A rover's controller board lies between two chassis sides and is open from above. This cover protects the stretch round its middle, and must come off quickly when students reach for the plugs.

Datum: the tops of two M3 threaded pillars on the board, 22 mm either side of the middle.

- The chassis is 66 mm wide over its outer faces. Its top edge lies 12.6 mm below the pillar tops.
- Servo brackets stick out from the chassis sides, their tops 66.6 mm below the pillar tops.
- Cover at least 35 mm ahead of the pillars and 10 mm behind them, and shield the openings in the chassis sides as far down as the brackets allow.
- No screws into the chassis sides.
- It carries no load beyond a hand's push. Ten a year.

Two screws into the pillars are the whole fastening, so the cover is a bent sheet: a roof on the pillars and a flank down each side.

The flanks hang free. I give them 0.3 mm of play to each chassis side, so that the roof seats on the pillars and the sheet does not jam over the chassis. The play alone does not ensure this: a bend 1° too tight, which is usual on a press brake, brings a flank's foot 1.1 mm inward. The drawing must therefore ask for at least 66.6 mm between the flanks' feet; a tight flank is opened by hand before painting. They end 64.6 mm below the pillar tops, 2 mm above the servo brackets. Their lower corners are rounded to 4 mm, as hands pass there.

The piece runs 41 mm ahead of the pillars and 13 mm behind. It is 1.5 mm 5052-H32, laser-cut and bent twice over a 2 mm inside radius. That is stiff enough for a hand's push and quick to make in tens. Paint covers the visible faces. The 3.4 mm holes absorb the pillars' small errors of position.

CAD program (CadQuery, mm):

```python
"""Saddle. Two screws in its roof hold it on the pillars; its flanks lie loose over the chassis.

The origin is level with the roof's top face, 1.5 mm above the pillar tops, and lies 48 mm behind the pillars; ahead is -x."""

import cadquery as cq

M3_CLEAR = 3.4
SIDE_IN, SIDE_THICK = 31, 2
SIDE_OUT = SIDE_IN + SIDE_THICK
DECK_H = 47
BOARD_THICK = 1.6
BOARD_X = -48
STANDOFF = 8
BOARD_HOLES = [(x, y) for x in (-70, 0, 70) for y in (-22, 22)]
BOARD_TOP = DECK_H + STANDOFF + BOARD_THICK
SADDLE_THICK, SADDLE_FRONT, SADDLE_REAR, SADDLE_FOOT, SADDLE_PLAY = 1.5, -89, -35, 42, 0.3
PILLAR = 50
PILLARS = [(BOARD_X + x, y) for x, y in BOARD_HOLES if x == 0]
SADDLE_H = BOARD_TOP + PILLAR + SADDLE_THICK


def roof_block(half, drop, height, radius):
    """A block standing at -drop, as long as the saddle, with its two upper long edges rounded."""
    return (
        cq.Workplane("XY", origin=(SADDLE_FRONT, 0, -drop))
        .box(SADDLE_REAR - SADDLE_FRONT, 2 * half, height, centered=(False, True, False))
        .edges("|X and >Z")
        .fillet(radius)
    )


half = SIDE_OUT + SADDLE_PLAY + SADDLE_THICK
drop = SADDLE_H - SADDLE_FOOT
saddle = (
    roof_block(half, drop, drop, 2 + SADDLE_THICK)
    .cut(roof_block(half - SADDLE_THICK, drop, drop - SADDLE_THICK, 2))
    .edges("|Y and <Z")
    .fillet(4)
)
screw_holes = cq.Workplane("XY").pushPoints(PILLARS).circle(M3_CLEAR / 2).extrude(-SADDLE_THICK)

result = saddle.cut(screw_holes)
```
